- Lid over the terminals of a robot's junction box, removed to plug in or test leads.
- The terminals feed the motors from a 325 V DC supply, so the lid must be earthed through its screws.
- Opening: 116 x 98 mm, corner radius 14 mm, in a 2 mm steel hood.
- Four M4 nuts are pressed into the hood, at 66 mm to each side of the opening's centre along its length and 57 mm across.
- Three hose fittings pass through the lid: M14 x 1 thread, hexagon 17 mm across flats, a lock nut of the same size below. Each needs a spanner.
- Hoses inside are long enough to lift the lid with its fittings.
- Dusty air, indoors. 30 a year.

The hose fittings come away with the lid, since the hoses inside have slack.

The lid is flat 2 mm DC01, cut by laser, tumbled and powder-coated. At 144 x 126 mm it laps the opening by 14 mm all round, enough to cover the four nuts. Its 4.5 mm screw holes sit 6 mm from the edges. Coated all over, the lid would have no sure path to earth, and a loose lead could make it live. So a 10 mm circle round each screw hole is masked on the upper face before coating, and the screw heads sit on bare steel. The box's designer is asked to carry the path on from the nuts to the earth screw: nut threads free of paint, and a bare 10 mm circle under each of the hood's own four screws and under the pillars that they go into. Once fitted, the lid must measure no more than 0.1 ohm to the box's earth screw.

The fittings stand in a row at 30 mm pitch, in 14.5 mm holes. Between 17 mm hexagons that leaves 13 mm flat to flat. The jaw of a common 17 mm open spanner takes about 10 mm beside the flat, so the middle fitting can be turned between its neighbours; a pitch of 22 mm would leave only 5 mm. The row lies 8 mm off the middle, and its outermost nut clears the opening's edge by at least 5 mm.

The model, in build123d:

```python
"""Box lid."""

from build123d import *

CLEAR = {3: 3.4, 4: 4.5, 5: 5.5, 6: 6.6, 8: 9, 10: 11, 12: 13.5, 16: 17.5}
UP = (Align.CENTER, Align.CENTER, Align.MIN)


def grid(xs, ys, z=0):
    return [Pos(x, y, z) for x in xs for y in ys]


def on(frame, places):
    return [frame * place for place in places]


def both(size):
    return (-size, size)


FACE_H = 280
AXIS_UP = 25
FACE_TOP = FACE_H / 2 - AXIS_UP
SHEET = 2
BOX_TOP = 277
STRAP_T = 3
BOX_LOW = FACE_TOP + 2 * STRAP_T
BOX_H = BOX_TOP - BOX_LOW
BOX_FITTINGS = grid((20,), (-66, -36, -6), BOX_H + SHEET)  # a spanner fits between their hexagons
BOX_LID = Pos(12, -40, BOX_H)
BOX_LID_L = 144
BOX_LID_W = 126
BOX_LID_SCREWS = grid(both(BOX_LID_L / 2 - 6), both(BOX_LID_W / 2 - 6))
UNION = 14


def plate(length, width, thickness, radius=0):
    with BuildPart() as piece:
        Box(length, width, thickness, align=UP)
        if radius:
            fillet(piece.edges().filter_by(Axis.Z), radius)
    return piece.part


with BuildPart() as lid:
    add(plate(BOX_LID_L, BOX_LID_W, SHEET, 5))
    with Locations(*BOX_LID_SCREWS):  # a 10 mm circle round each is masked from the coating, to earth the lid
        Hole(CLEAR[4] / 2)
    with Locations(*on(BOX_LID.inverse(), BOX_FITTINGS)):
        Hole((UNION + 0.5) / 2)

result = lid.part
```
